Four of these hold a switch box to its trunking, 2,000 a year in all. Each grips one edge of a steel rail that is 30 mm front to back, with corners rounded to 4 mm. The rail's front face is flush with a 4 mm strap on the box, against which the clamp lies. Two M6 studs, 36 mm apart, stand 48 mm outside the rail's edge and project 29.5 mm from the strap.

With its nuts slackened, the clamp must slide off until the rail is free by at least 10 mm, without coming off the studs. It should hold at least 12 mm of the rail. Tightening the nuts draws the box home against its plug contacts, a gasket and the box's own tipping: 350 N on the worst clamp. A neighbouring flange may stand 36 mm to one side of the clamp's middle. It is used indoors.

The clamp reaches over the rail's edge and behind it, so its natural form is a Z. I bend it from 4 mm S235, laser cut and 60 mm wide, with 4 mm inside radii, and zinc plate it.

The lip laps 15 mm behind the rail. Two slots, 36 mm long and 6.6 wide, let the clamp slide 28 mm outward, so the rail is free by 13 mm while both studs stay captive.

From the flange's front face to the lip's is 29.2 mm, 0.8 less than the rail. The lip therefore bites before the flange lies flat, and the nuts really pull. The flange runs 12 mm past the studs as a heel to lever against.

The weakest section is across the slots at the studs, 46.8 mm of steel. With 350 N at the lip's tip, 63 mm away, the stress is 350 x 63 / 125 = 176 MPa, against a yield of 235.

The model, in CadQuery:

```python
"""Clamp."""

import cadquery as cq
from cadquery.selectors import NearestToPointSelector

HEAVY = 4
M6_HOLE = 6.6
RAIL_W = 30
STRAP_W = 60
STUD_SPAN = 36
CLAMP_STUD, CLAMP_HEEL, CLAMP_LAP, CLAMP_NIP, CLAMP_RANGE = 48, 12, 15, 0.8, (-2, 28)


def span(size, middle=0):
    return middle - size / 2, middle + size / 2


lip = CLAMP_NIP - RAIL_W  # upper face of the lip

# A strip bent twice, with an inside radius of one thickness
clamp = (
    cq.Workplane("YZ")
    .polyline([
        (CLAMP_STUD + CLAMP_HEEL, 0),
        (0, 0),
        (0, lip),
        (-CLAMP_LAP, lip),
        (-CLAMP_LAP, lip - HEAVY),
        (HEAVY, lip - HEAVY),
        (HEAVY, -HEAVY),
        (CLAMP_STUD + CLAMP_HEEL, -HEAVY),
    ])
    .close()
    .extrude(STRAP_W / 2, both=True)
)
clamp = clamp.edges(
    NearestToPointSelector((0, HEAVY, -HEAVY)) + NearestToPointSelector((0, 0, lip))
).fillet(HEAVY)
clamp = clamp.edges(
    NearestToPointSelector((0, 0, 0)) + NearestToPointSelector((0, HEAVY, lip - HEAVY))
).fillet(2 * HEAVY)

slots = (
    cq.Workplane("XY")
    .pushPoints([(x, CLAMP_STUD - sum(CLAMP_RANGE) / 2) for x in span(STUD_SPAN)])
    .slot2D(CLAMP_RANGE[1] - CLAMP_RANGE[0] + 6, M6_HOLE, 90)
    .extrude(-HEAVY)
)

result = clamp.cut(slots)
```
